- Two of these hang a lit sign from the roof of an amusement machine. 1,200 a year.
- Datum: centre of the sign box's flat back, which stands upright; y runs back, z up.
- Sign box: 122 mm square, steel, 0.8 mm thick. The straps sit at x = ±25.
- Roof: 1.5 mm steel sheet, top face at z = 145, with 4.5 mm holes at x = ±25, y = 31.
- An awning covers the roof with only 5 mm between them. Its front hangs down 1 mm before the datum plane, as low as z = 84.
- The case's rim stands at y = 18.
- Load: a player pulls the sign forward with 50 N at its centre, 25 N to each strap. A push goes into the window instead.

The pull sets the thickness. On each strap 25 N acts 146 mm below the roof, about 3.7 N·m. A strip 20 x 3 mm has a section modulus of 30 mm³, so its upright leg sees 122 MPa. At the stud hole only 16 mm of width is left, and the stress there is about 153 MPa. That is close to DC01's yield, so it must be tested. A 2 mm strip would see 342 MPa and bend.

The shape is a hook, laser cut and bent once. The leg lies in the narrow space behind the awning's front and overlaps the sign box's back by about 40 mm for spot welds. The foot lies on the roof.

With 5 mm above the roof there is no room for a screw head. A stud is pressed flush into the 3 mm foot, points down through the roof and takes its nut from below. The foot runs 13 mm past the stud, which gives the pull something to lever against.

CAD program (FreeCAD, mm):

```python
"""Plaque strap. Rises behind the awning's front and hooks over the roof.

The solid's x counts from the strap's own middle, its y and z from the sign box's datum.
"""

import math

import FreeCAD as App
import Part
from FreeCAD import Vector

HEAVY = 3
STUD_HOLE = 4
ROOF_TOP = 1396
PLAQUE_AT = (-137, -251, 1251)
STRAP_W = 20
STRAP_STUD_Y = -220


def bent(t, bottom, top, end):
    """The section of a strip of thickness t, bent along a middle line that rises from bottom to top and runs on to end."""
    def at(y, z):
        return Vector(-STRAP_W / 2, y, z)

    inner, outer = t, 2 * t
    y, z = outer, top + t / 2 - outer  # the bend's centre
    k = math.sqrt(0.5)
    return Part.Face(Part.Wire([
        Part.LineSegment(at(0, bottom), at(0, z)).toShape(),
        Part.Arc(at(0, z), at(y - outer * k, z + outer * k), at(y, z + outer)).toShape(),
        Part.LineSegment(at(y, z + outer), at(end, z + outer)).toShape(),
        Part.LineSegment(at(end, z + outer), at(end, z + inner)).toShape(),
        Part.LineSegment(at(end, z + inner), at(y, z + inner)).toShape(),
        Part.Arc(at(y, z + inner), at(y - inner * k, z + inner * k), at(t, z)).toShape(),
        Part.LineSegment(at(t, z), at(t, bottom)).toShape(),
        Part.LineSegment(at(t, bottom), at(0, bottom)).toShape(),
    ]))


stud, top = STRAP_STUD_Y - PLAQUE_AT[1], ROOF_TOP - PLAQUE_AT[2] + HEAVY / 2
strap = bent(HEAVY, 20, top, stud + 13).extrude(Vector(STRAP_W, 0, 0))
strap = strap.cut(Part.makeCylinder(STUD_HOLE / 2, 12, Vector(0, stud, top - 6)))

result = strap
Part.show(result)
```
